- Sides and back of a show figure's head, between the neck disc and a separate dome.
- Datum: the neck axis on the disc's top face; y to the rear.
- Steel disc, 3 thick: 210 wide, y from −41 to 109, rear corners of radius 20. It carries this part. Two wire hoops rise from it at x = ±75, 5 thick, as far back as y = 70.
- The dome sits on top at height 89.7. It is 312 across two flat sides and reaches back to y = 165.
- The face's flat back lies at y = −62 and closes the front. Ears are glued to the flat sides.
- The head turns 30° each way over the shoulders, 33 below the datum, and over a drum across the back: radius 105, axis at y = 198, 130 below.
- Soft to lean on, rainproof, light.
- 20 a year.

The disc and hoops carry the head, so this part can be a thick, soft wall. It is closed-cell EVA foam, 150 kg/m³, routed from below in one set-up, glued on, sealed and painted.

The band is 111 mm high. It hangs 21 mm below the disc's top face, which hides the steel edge and leaves 12 mm over the shoulders and about 5 mm over the drum. Flats at x = ±156 take the ears, and the front is cut flat at y = −62 for the face.

The hollow is 186 mm wide and open to the front, so the hoops clear it by about 15 mm at the sides. The wall is 63 mm thick at the flats and 68 mm at the back.

A rebate from below, 1 mm larger than the disc at the sides and back, leaves a 12 mm ledge on the disc. It carries the helmet and is its glue face.

The part in CadQuery (millimetres):

```python
"""Helmet. Sides and back of the helmet, below the dome.

z = 0 is the floor; the brief's datum, the disc's top face, lies at z = 895.3."""

import math
import cadquery as cq

INSERT_B, INSERT_SHORT = 31, 12.7  # inner ring of the neck's upper bearing: its length, and from the bearing's middle to the ring's short end
FLANGE_I = 15
SHELF_Z = 757
NECK_LENGTHS = (198, 66, 34)
HUB_HIGH = 36
HEAD_DISC_SIZE, HEAD_DISC_Y, HEAD_DISC_THICK = (210, 150), 34, 3
NECK_Z = SHELF_Z + FLANGE_I - INSERT_SHORT + INSERT_B  # height of the step on the neck's shaft, which bears on that ring
HEAD_DISC_Z = NECK_Z + NECK_LENGTHS[1] + HUB_HIGH
HELMET_X, HELMET_BACK, HELMET_LOW, HELMET_SEAM = 156, 165, 874, 985
FACE_Y = -62
DOME_WALL = 11  # upright band above the seam
DOME = (  # height, half width, front, back, fullness of the front
    (HELMET_SEAM + DOME_WALL, 159, -168, HELMET_BACK, 2.6),
    (1012, 155, -155, 164, 2.5),
    (1030, 148, -132, 161, 2.4),
    (1047, 135, -104, 155, 2.3),
    (1062, 115, -73, 145, 2.3),
    (1073, 87, -43, 131, 2.3),
    (1079, 50, -12, 110, 2.3),
)


def dome_ring(z, wide, front, back, fullness):
    """A level section of the helmet: round in front, fuller behind."""
    middle, points = 0.45 * front + 0.55 * back, []
    for k in range(24):
        c, s = -math.sin(math.radians(15 * k)), math.cos(math.radians(15 * k))
        power, deep = (2.9, back - middle) if s > 0 else (fullness, middle - front)
        out = (abs(c) ** power + abs(s) ** power) ** (-1 / power)
        points.append((wide * c * out, middle + deep * s * out))
    return cq.Workplane("XY", origin=(0, 0, z)).spline(
        points, periodic=True, parameters=list(range(25)), makeWire=True
    )


def head_room(inset, top, front=FACE_Y - 30):
    """The hollow round the head's disc and hoops, from top downwards."""
    wide, back = HEAD_DISC_SIZE[0] / 2 - inset, HEAD_DISC_Y + HEAD_DISC_SIZE[1] / 2 - inset
    return (
        cq.Workplane("XY", origin=(0, (front + back) / 2, top))
        .rect(2 * wide, back - front)
        .extrude(-200)
        .edges("|Z")
        .fillet(20)
    )


# flats for the ears and the face
flats = cq.Workplane("XY", origin=(0, FACE_Y + 200, HELMET_SEAM)).box(2 * HELMET_X, 400, 400)

result = (
    dome_ring(HELMET_SEAM, *DOME[0][1:])
    .extrude(HELMET_LOW - HELMET_SEAM)
    .intersect(flats)
    .cut(head_room(12, HELMET_SEAM))
    .cut(head_room(-1, HEAD_DISC_Z + HEAD_DISC_THICK))
)
```
